Two pieces of a toy building set, lying face to face, are to be joined by a pin that a child pushes in with a thumb and can pull out again, over and over. Each piece is 6 mm thick at the joint and has a 4 mm hole with a 5 mm recess, 0.8 mm deep, at both ends; nothing may stand out beyond either piece, the pitch between holes scatters a little from one moulding to the next, and a beam on a single pin should stay where it is turned. Pushing in should take under 40 N and pulling out at least 30 N, and a robot with 62 of them, sold 30,000 times a year, needs 1.86 million.

Acetal springs back after many bends and slides well, and at this number the pin is injection moulded.

Both ends are alike. A 1.8 mm slot splits each into two prongs, whose 4.6 mm barbs spread into the far recess. The barbs' backs are ramps, so the pin pulls out again. I expect 20 to 35 N in, still to be tested. The noses slope at 45 degrees. With a ramp 0.25 mm long the backs would slope at 46, and with a friction of 0.2 the pull would be to the push as (1.04 + 0.2) / (1 - 0.2 x 1.04) = 1.57 is to 1.5, which makes 21 to 37 N out: the pin could fall 9 N short of the 30 N asked. So the ramp is only 0.16 mm long and slopes at 58 degrees; that makes it (1.63 + 0.2) / (1 - 0.2 x 1.63) = 2.7 to 1.5, or 36 to 63 N out, also to be tested. At 11.7 mm overall the pin stays inside both pieces.

The shank is 3.88 mm and has 0.12 mm of play, but the collar has only 0.1 mm in its recess, and it is this 0.1 mm that takes up the scatter in pitch. Behind the barbs the prongs swell to 4.08 mm and rub in the hole, so a beam stays where it is put.

A 4.9 mm collar, 1.4 mm high, sits in the two recesses that meet and centres the pin. It has a flat for the gate, whose stub then stays inside the recess.

The model, in CadQuery:

```python
"""Pin."""

import cadquery as cq

GRID = 6
HALF = GRID / 2
HOLE_D = 4
STEP_H = 0.8
PIN_PLAY = 0.12  # for the scatter of two mouldings' hole pitches, though the collar allows only 0.1 of it; the prongs' grip takes out the shake
PIN_D = HOLE_D - PIN_PLAY
PIN_BORE = 1.9
GRIP_D, GRIP_L = 4.08, 1.2  # the prongs swell behind their barbs and rub in the hole, so that a beam on one pin stays put
BARB_D, BARB_RAMP, BARB_NOSE, BARB_W, PIN_NOSE_D = 4.6, 0.16, 0.45, 2.8, 3.7  # the ramp is steeper than the nose, so that the pin holds better than it goes in
COLLAR_D, COLLAR_H = 4.9, 0.7
GATE_FLAT = 2  # from the axis, on the collar; the gate's stub has 0.5 of room in the hole's step
SPLIT_W, SPLIT_L = 1.8, 4.2  # a pin goes in with 20 to 35 N and comes out with 36 to 63 N


def pin_end(length):
    """The half outline of one end. Its barb spreads into the step at the last hole's far end; the barb's back is a ramp, so that it pulls out."""
    step = length - STEP_H
    tip = step + BARB_RAMP + 0.05 + BARB_NOSE
    return [
        (PIN_D / 2, step - GRIP_L),
        (GRIP_D / 2, step - GRIP_L + 0.3),
        (GRIP_D / 2, step),
        (BARB_D / 2, step + BARB_RAMP),
        (BARB_D / 2, step + BARB_RAMP + 0.05),
        (PIN_NOSE_D / 2, tip),
        (PIN_BORE / 2, tip),
    ]


def snap_pin(middle, below, above):
    """A hollow pin along z: a middle's half outline between split, barbed ends of the given lengths."""
    outline = [(r, -z) for r, z in reversed(pin_end(below))] + middle + pin_end(above)
    pin = cq.Workplane("YZ").polyline(outline).close().revolve(360, (0, 0), (0, 1))
    for end in (-below, above):
        plane = cq.Workplane("XY", origin=(0, 0, end))
        split = plane.box(SPLIT_W, 2 * GRID, 2 * SPLIT_L)
        # flats, so that the squeezed barb passes
        flats = plane.rarray(1, BARB_W + HALF, 1, 2).box(GRID, HALF, 2 * (STEP_H + GRIP_L))
        pin = pin.cut(split).cut(flats)
    return pin


below = GRID
above = GRID

collar = [(PIN_D / 2, -COLLAR_H), (COLLAR_D / 2, -COLLAR_H), (COLLAR_D / 2, COLLAR_H), (PIN_D / 2, COLLAR_H)]
gate = cq.Workplane("XY").box(GRID, HALF, GRID).translate((0, GATE_FLAT + HALF / 2, 0))

result = snap_pin(collar, below, above).cut(gate)
```
